Inside a toy kitten, a rocker carries the motion of a turning crank to the neck, which is to turn 20° each way.

Origin at the rocker's pivot, mid-thickness; X forward, Y up; mm. The pivot is a plastic pin 2.6 across, between two shoulders 2.6 apart. The crank's axis is 12.5 away at -84° from X. Its pin, acetal, is 3 across on a throw of 3.3 and turns endlessly at up to 100 rpm.

The neck axis runs parallel to the rocker's plane, 12 beside it, at 74° from X. An acetal fork on the neck has two flat cheeks 4.3 apart, centred 16.5 from the pivot along that direction. The fork tilts by 20° against the rocker as it turns.

At most, the fork pushes back with 7.5 N. Lightly greased. Make 60,000 a year.

The swing comes from the crank: asin(3.3/12.5) = 15° each way. At 16.5 mm above the pivot that moves the fork 4.4 mm to each side, and atan(4.4/12) gives the neck its 20°.

Because the fork turns against the rocker, a flat tooth would jam between the cheeks. The upper end is therefore a 4 mm ball, which keeps 0.15 mm on each side at any angle.

The lower end has a slot 3.2 mm wide for the 3 mm pin. It is 10.2 mm long overall, for the pin's full travel of 6.6 mm and a little over, with 1.6 mm of wall along each side.

I mould it in PA6, since both partners are acetal and two different plastics wear less on each other. The plate is 2.4 mm thick, which leaves 0.2 mm between the shoulders. The upper arm tapers toward the ball. At the hub it is 4.5 mm wide and sees 7.5 × 13.1 = 98 N·mm, or 12 MPa.

The part in CadQuery (millimetres):

```python
"""Rocker. About its pivot: a slot for the crank's pin below, a ball tooth for the neck's fork above."""

import math
import cadquery as cq


def polar(r, angle):
    return cq.Vector(r * math.cos(math.radians(angle)), r * math.sin(math.radians(angle)))


def bearing(a, b):
    return math.degrees(math.atan2(b.y - a.y, b.x - a.x))


PLAY = 0.1
NECK_AT, NECK_LEAN = cq.Vector(43, 110), 16
HEAD_CRANK = cq.Vector(40.7, 85.1)
HEAD_THROW = 3.3
CRANK_PIN_D = 3
ROCKER_T = 2.4
ROCKER_DOWN = -13
ROCKER_UP = 16.5
ROCKER_PIN_D = 2.6
BALL_D = 4
ROCKER_AT = NECK_AT + polar(ROCKER_DOWN, 90 - NECK_LEAN)
ROCKER_AIM = bearing(ROCKER_AT, HEAD_CRANK)

up = 90 - NECK_LEAN
reach = (HEAD_CRANK - ROCKER_AT).Length

hub = cq.Workplane("XY").circle(3.4).extrude(ROCKER_T / 2, both=True)
crank_arm = (
    cq.Workplane("XY")
    .pushPoints([polar((reach + HEAD_THROW) / 2, ROCKER_AIM)])
    .slot2D(reach + HEAD_THROW + 0.2 + CRANK_PIN_D + 3.4, CRANK_PIN_D + 3.4, ROCKER_AIM)
    .extrude(ROCKER_T / 2, both=True)
)
neck_arm = (
    cq.Workplane("XY")
    .polyline([
        polar(2.6, up - 90),
        polar(ROCKER_UP - 1, up) + polar(1.1, up - 90),
        polar(ROCKER_UP - 1, up) + polar(1.1, up + 90),
        polar(2.6, up + 90),
    ])
    .close()
    .extrude(ROCKER_T / 2, both=True)
)
crank_slot = (
    cq.Workplane("XY")
    .pushPoints([polar(reach, ROCKER_AIM)])
    .slot2D(2 * HEAD_THROW + 0.4 + CRANK_PIN_D + 0.2, CRANK_PIN_D + 0.2, ROCKER_AIM)
    .extrude(ROCKER_T, both=True)
)
pivot_hole = cq.Workplane("XY").circle(ROCKER_PIN_D / 2 + PLAY).extrude(ROCKER_T, both=True)
ball = cq.Workplane("XY").pushPoints([polar(ROCKER_UP, up)]).sphere(BALL_D / 2)

result = hub.union(crank_arm).union(neck_arm).cut(crank_slot).cut(pivot_hole).union(ball)
```
